- Lid of a motor controller that rides on a drone's arm, in the rotor's wash.
- Datum: centre of the joint face; x points to the motor, z up.
- Below: a metal tray, 140 x 72 mm, with a 1 mm gasket squeezed to 0.75 mm on stops. The tray offers M3 screws from below at 129 x 61 mm, and M3 threads at 56 x 79 mm.
- Inside: a 116 x 66 mm board; its terminals and screws reach z = 15.
- Motor end: a rubber seal centred at x = 68.5, 7 mm thick, 52.8 mm wide, its top at z = 28.7. It parts at its four leads, and the upper half stays in the lid. Slots 3.2 mm wide in its ends take a wall 50 mm apart.
- Stay below z = 55; blades pass above.
- The inside warms up; the lid should help to shed heat.
- IP55, crop chemicals. 8,000 a year.

A lid that sheds heat and holds threads points to metal, and 8,000 a year to an A380 die casting. Crop chemicals would pit the bare alloy, so it is painted. It's a 2 mm shell, 33 mm high, drafted 2° and rounded at the top edge.

Seven rows of fins, 6 mm tall, stand along the roof in the rotor's wash. The total height is 39 mm, clear of the blades.

Eight screws keep the gasket evenly pressed. Four enter from below into blind threads in solid corners, so they open no path for water. The other four pass through small ears outside the gasket, two along each long side, where a long thin rim would otherwise lift.

The motor end has a mouth 50 mm wide and 27.5 mm high, open at the joint. It holds the seal's upper half, squeezed by about 1.2 mm at the top, and slides down over the lower half, its wall running in the slots. The leads can stay connected while the lid comes off.

CAD program (CadQuery, mm):

```python
"""Controller cover. The centre of its joint face lies at (-162, 0, 29)."""

import cadquery as cq

DRAFT = 1.0
PITCH = {3: 0.5, 4: 0.7, 5: 0.8, 6: 1.0, 8: 1.25, 10: 1.5, 12: 1.25}
CLEAR = {3: 3.4, 4: 4.5, 5: 5.5, 6: 6.6, 8: 8.4}
ESC_X = -162
ESC_LENGTH = 140
ESC_WIDTH = 72
ESC_RIM = 29
ESC_TOP = 62
ESC_FINS = 7
ESC_COVER_PITCH, ESC_EAR_PITCH, ESC_EAR_D, ESC_EAR_H = (129, 61), (56, 79), 8, 5
GASKET_GAP = 0.75
LEAD_SEAL_X = -93.5
LEAD_SEAL_Z = 43.5
ESC_MOUTH = 50


def at_z(z):
    return cq.Workplane("XY", origin=(ESC_X, 0, z))


def panel(size, r):
    return cq.Sketch().rect(*size).vertices().fillet(r)


def panels(size, r, pitch):
    """Four rounded rectangles, one at each corner of the pitch."""
    return cq.Sketch().rarray(*pitch, 2, 2).rect(*size).reset().vertices().fillet(r)


def controller_ears():
    ears = panels((ESC_EAR_D, ESC_EAR_D + 0.8), 1, (ESC_EAR_PITCH[0], ESC_EAR_PITCH[1] - 0.8))
    return at_z(ESC_RIM).placeSketch(ears).extrude(ESC_EAR_H, taper=2)


def controller_cover_skin():
    return (
        at_z(ESC_RIM)
        .placeSketch(panel((ESC_LENGTH, ESC_WIDTH), 6))
        .extrude(ESC_TOP - ESC_RIM, taper=2)
        .faces(">Z")
        .edges()
        .fillet(4)
    )


def controller_cover_casting():
    room = (
        at_z(ESC_RIM)
        .placeSketch(panel((ESC_LENGTH - 4, ESC_WIDTH - 4), 4))
        .extrude(ESC_TOP - ESC_RIM - 2, taper=2)
        .faces(">Z")
        .edges()
        .fillet(2)
    )
    # the screw posts narrow downwards from the top
    posts = (
        cq.Workplane(cq.Plane((ESC_X, 0, ESC_TOP), (1, 0, 0), (0, 0, -1)))
        .placeSketch(panels((13, 13), 4, (ESC_COVER_PITCH[0] + 5, ESC_COVER_PITCH[1] * 1.08)))
        .extrude(ESC_TOP - ESC_RIM, taper=DRAFT)
    )
    cover = controller_cover_skin().cut(room.cut(posts))

    for a, b in ((-44, 8), (20, 62)):
        fins = (
            at_z(ESC_TOP)
            .center((a + b) / 2, 0)
            .rarray(1, 8, 1, ESC_FINS)
            .rect(b - a, 2.4)
            .extrude(6, taper=3)
        )
        cover = cover.union(fins)
    cover = cover.union(controller_ears())

    half, top = ESC_MOUTH / 2, 2 * (LEAD_SEAL_Z - GASKET_GAP) - ESC_RIM
    # the mouth for the lead seal
    mouth = (
        cq.Workplane("YZ", origin=(LEAD_SEAL_X, 0, 0))
        .polyline([(-half, ESC_RIM - 1), (half, ESC_RIM - 1), (half - 0.5, top), (0.5 - half, top)])
        .close()
        .extrude(3.5, both=True)
        .edges("|X")
        .edges(">Z")
        .fillet(1)
    )
    return cover.cut(mouth)


# blind M3 tapped hole, its pilot ending in a drill point
d, depth = 3, 7
tip = d - PITCH[d]
pilot_depth = depth + 3 * PITCH[d] + 0.3 * d
tapped = (
    cq.Workplane("XZ")
    .polyline([
        (0, -0.3),
        (d / 2, -0.3),
        (d / 2, depth),
        (tip / 2, depth),
        (tip / 2, pilot_depth - 0.3 * tip),
        (0, pilot_depth),
    ])
    .close()
    .revolve(360, (0, 0, 0), (0, 1, 0))
    .val()
)

cover_holes = (
    at_z(ESC_RIM)
    .rarray(*ESC_COVER_PITCH, 2, 2)
    .eachpoint(lambda loc: tapped.moved(loc), useLocalCoordinates=True)
)
ear_holes = (
    at_z(ESC_RIM - 0.3)
    .rarray(*ESC_EAR_PITCH, 2, 2)
    .circle(CLEAR[3] / 2)
    .extrude(ESC_EAR_H + 0.3)
)

result = controller_cover_casting().cut(cover_holes).cut(ear_holes)
```
